Where a cable bundle enters and leaves a robot's hollow arm, an opening of 90 × 120 mm has to be closed round it, twice on each robot, which makes 600 pieces a year. From the middle of the opening, the arm offers a flat machined face of 134 × 164 mm with four M6 threads at the corners of a 108 × 132 mm rectangle, and the bundle passes through the centre in a bought split grommet made for a Ø46 hole in 3 mm plate. The cover sees dust, oil mist and light tugs from the cables as the arm moves.

Nothing here calls for depth or stiffness, so the cover is a flat plate. The grommet asks for 3 mm, which is also ample for light cable tugs. I choose DC01 sheet, laser cut in one pass with all its holes, then painted against oil and damp.

At 130 × 160 mm it overlaps the opening by 20 mm on every side and stays 2 mm inside the machined face, so its edge never hangs over the cast surface. The corners are rounded to 20 mm.

Four Ø6.6 holes take the M6 screws with 0.6 mm of play, enough for a part that needs no exact place. The Ø46 hole sits in the centre. The plate is the same either way round, so one piece serves both openings.

The part in build123d (millimetres):

```python
"""Window cover."""

import math
from collections import namedtuple
from build123d import *

WINDOW_COVER = (130, 160)
WINDOW_SCREWS = (108, 132)
COVER_T = 3
GROMMET_HOLE = 46
SLOT_LEAD = 0.3
PITCH = {3: 0.5, 4: 0.7, 5: 0.8, 6: 1, 8: 1.25, 10: 1.5, 12: 1.75, 16: 2, 20: 2.5}
CLEAR = {3: 3.4, 4: 4.5, 5: 5.5, 6: 6.6, 8: 9, 10: 11, 12: 13.5, 16: 17.5}
DRILL_POINT = 140
WAYS = {"+X": Vector(1, 0, 0), "-X": Vector(-1, 0, 0), "+Y": Vector(0, 1, 0), "-Y": Vector(0, -1, 0), "+Z": Vector(0, 0, 1), "-Z": Vector(0, 0, -1)}


def toward(up):
    return WAYS[up] if isinstance(up, str) else up


def facing(up, point=(0, 0, 0)):
    """The plane through a point that looks the way of up."""
    return Plane(origin=point, x_dir=WAYS["+Y" if up[1] == "X" else "+X"] if isinstance(up, str) else None, z_dir=toward(up))


def spot(axis, u, v, h):
    """The point at h along an axis; u and v are the other two coordinates, in order."""
    return {"X": (h, u, v), "Y": (u, h, v), "Z": (u, v, h)}[axis]


def corners(width, height, r=0, at=(0, 0)):
    return [(at[0] + su * width / 2, at[1] + sv * height / 2, r) for su, sv in ((1, 1), (-1, 1), (-1, -1), (1, -1))]


def outline(points, place):
    """A face through corners (u, v) or (u, v, radius); place turns each into a point."""
    face = Face(Wire.make_polygon([place(*p[:2]) for p in points]))
    for p in points:
        if len(p) > 2 and p[2]:
            face = face.fillet_2d(p[2], [face.vertices().sort_by_distance(place(*p[:2]))[0]])
    return face


def slab(axis, start, end, points, draft=0, edge=0, mode=Mode.ADD):
    """Extrudes an outline from start to end along an axis; it narrows by draft, and its far edge is rounded."""
    way = WAYS[("+" if end > start else "-") + axis]
    face = outline(points, lambda u, v: spot(axis, u, v, start))
    with BuildPart(mode=Mode.PRIVATE) as prism:
        extrude(face if face.normal_at().dot(way) > 0 else -face, abs(end - start), dir=way, taper=draft)
        if edge:
            fillet(prism.faces().sort_by(Axis((0, 0, 0), way))[-1].edges(), edge)
    add(prism.part, mode=mode)


def turned(axis, profile, at=(0, 0), mode=Mode.ADD):
    """Revolves a profile of (radius, height) corners about an axis."""
    revolve(outline(profile, lambda r, h: spot(axis, at[0] + r, at[1], h)), Axis(spot(axis, *at, 0), WAYS["+" + axis]), mode=mode)


def drum(axis, start, end, d, at=(0, 0), bore=0, edge=0, mode=Mode.ADD):
    turned(axis, [(bore / 2, start), (d / 2, start), (d / 2, end, edge), (bore / 2, end)], at, mode)


Holes = namedtuple("Holes", "name up points d depth kind rise fine", defaults=("drill", 0, 0))  # kind: drill, flat, tap or ream; rise: metal above the points; fine: a fine pitch
Seat = namedtuple("Seat", "name up floor d rise lead core", defaults=(0, 0))  # a round face or bore; lead: the height of its chamfered mouth; core: what stays in its middle
Pad = namedtuple("Pad", "name up floor size rise r")  # a face or pocket with corners of radius r
Slot = namedtuple("Slot", "name up floor size rise along")  # round-ended, with a chamfered mouth; size: width and length


def drilled(holes):
    """Diameter and depth of the drill that opens these holes."""
    if holes.kind == "tap":
        pitch = holes.fine or PITCH[holes.d]
        return round(holes.d - pitch, 2), holes.depth + 2 * pitch
    return (holes.d - 0.3, holes.depth + 1) if holes.kind == "ream" else (holes.d, holes.depth)


def machine(cuts):
    """Takes the seats, pads and holes out of the piece in hand."""
    tools = []
    for cut in cuts:
        with BuildPart(mode=Mode.PRIVATE) as tool:
            if isinstance(cut, Pad):
                slab("Z", 0, cut.rise, corners(*cut.size, cut.r))
            elif isinstance(cut, Slot):
                with BuildSketch():
                    SlotOverall(*cut.size[::-1], rotation=facing(cut.up).x_dir.get_signed_angle(cut.along, WAYS[cut.up]))
                extrude(amount=cut.rise - SLOT_LEAD)
                extrude(tool.faces().sort_by(Axis.Z)[-1], 2 * SLOT_LEAD, taper=-45)
            elif isinstance(cut, Seat):
                r, mouth = cut.d / 2, [(cut.d / 2, cut.lead - 0.8), (cut.d / 2 + 0.8, cut.lead), (cut.d / 2, cut.lead + 0.01)] * bool(cut.lead)
                turned("Z", [(cut.core / 2, 0), (r, 0), *mouth, (r, cut.rise), (cut.core / 2, cut.rise)])
            else:
                d, depth = drilled(cut)
                tip = 0 if cut.kind == "flat" else d / 2 / math.tan(math.radians(DRILL_POINT / 2))
                below = [(d / 2, -cut.depth), (d / 2, -depth)] * (d != cut.d)
                turned("Z", [(0, cut.rise + 0.5), (cut.d / 2, cut.rise + 0.5), (cut.d / 2, -cut.depth), *below, (0, -depth - tip)])
        tools += [tool.solid().moved(facing(cut.up, p).location) for p in (cut.points if isinstance(cut, Holes) else [cut.floor])]
    add(tools, mode=Mode.SUBTRACT)


Flat = namedtuple("Flat", "t outline windows holes cuts", defaults=((), (), ()))
WINDOW_PLATE = Flat(COVER_T, corners(*WINDOW_COVER, 20), holes=[*[(u, v, CLEAR[6]) for u, v, _ in corners(*WINDOW_SCREWS)], (0, 0, GROMMET_HOLE)])
flat = WINDOW_PLATE

with BuildPart() as piece:
    if isinstance(flat.outline, list):
        slab("Z", 0, flat.t, flat.outline)
    else:
        drum("Z", 0, flat.t, flat.outline)
    for window in flat.windows:
        slab("Z", 0, flat.t, window, mode=Mode.SUBTRACT)
    machine([*[Holes("Hole", "+Z", [(u, v, flat.t)], d, flat.t + 1) for u, v, d in flat.holes], *flat.cuts])

result = piece.part
```
